Each wheel of a skid-steered robot hangs on a bearing housing that bolts to the hull from outside, through a 4 mm aluminium side plate. Design the reinforcement behind that plate. From the axle's centre, one bulkhead face lies 107 mm toward the robot's middle and another 82 mm toward its end. The housing's 119.7 mm spigot passes through with play and seals by an O-ring in this piece's 120 mm bore. Six M8 screws sit on a 138 mm circle, the first at 30 degrees to the fore-and-aft line, and reach 11 mm past the side plate. In a laden turn the ground pushes 775 N up and 465 N sideways on the tyre, 240 mm below the axle and 109 mm outside the hull. 160 are made a year.

The wheel loads make about 204 N m at this plate, or roughly 1 kN on the hardest-pulled screw. A 4 mm side gives an M8 thread only three turns, so the doubler is 12 mm 5052, which welds to the hull and takes the screws' full 11 mm. It spans the whole 189 mm between the bulkheads and is welded to both, so the moment goes into them and not just into the thin side. Around the bore it is 164 mm high, which leaves 9 mm outside the threads; toward the bulkheads it tapers to 110 and 120 mm. The outline is laser-cut. The bore is milled, since an O-ring seals in it, and a 1 mm chamfer on the outer side leads the ring in. A steel plug keeps the bore round during welding, and the threads are tapped afterwards.

CAD program (FreeCAD, mm):

```python
"""Axle doubler."""

import math
import FreeCAD as App
import Part
from FreeCAD import Vector

BULKHEAD_Y = 159
END_BULKHEAD_Y = 352
BULKHEAD_T = 4
AXLE_Y = 270
DOUBLER_IN, DOUBLER_OUT, DOUBLER_T, DOUBLER_BORE = AXLE_Y - BULKHEAD_Y - BULKHEAD_T, AXLE_Y - END_BULKHEAD_Y, 12, 120
DOUBLER_EDGE = [(DOUBLER_IN, 55), (12, 82, 60), (-24, 82, 60), (DOUBLER_OUT, 60)]
HOUSING_PCD = 138
UP = Vector(0, 0, 1)


def on_circle(diameter, count, start=0):
    return [(diameter / 2 * math.cos(a), diameter / 2 * math.sin(a)) for a in (math.radians(start + 360 * k / count) for k in range(count))]


def outline(points, thickness):
    """A polygon plate; a third number at a point is that corner's radius."""
    corners = [Vector(p[0], p[1], 0) for p in points]
    plate = Part.Face(Part.makePolygon(corners + corners[:1])).extrude(UP * thickness)
    for p in points:
        if len(p) > 2:
            middle = Vector(p[0], p[1], thickness / 2)
            plate = plate.makeFillet(p[2], [e for e in plate.Edges if e.CenterOfMass.distanceToPoint(middle) < 1e-4])
    return plate


def circles(thickness, *sets):
    """Cylinders from the XY plane: each set is (diameter, centres)."""
    return [Part.makeCylinder(diameter / 2, thickness, Vector(x, y, 0)) for diameter, centres in sets for x, y in centres]


HOUSING_HOLES = on_circle(HOUSING_PCD, 6, 30)

p = outline(DOUBLER_EDGE + [(x, -y, *r) for x, y, *r in DOUBLER_EDGE[::-1]], DOUBLER_T)
p = p.cut(circles(DOUBLER_T, (DOUBLER_BORE, [(0, 0)]), (8, HOUSING_HOLES)))
p = p.makeChamfer(1, [e for e in p.Edges if isinstance(e.Curve, Part.Circle) and e.isClosed() and e.Curve.Radius > 8 and abs(e.CenterOfMass.z - DOUBLER_T) < 1e-4])

result = p
Part.show(result)
```
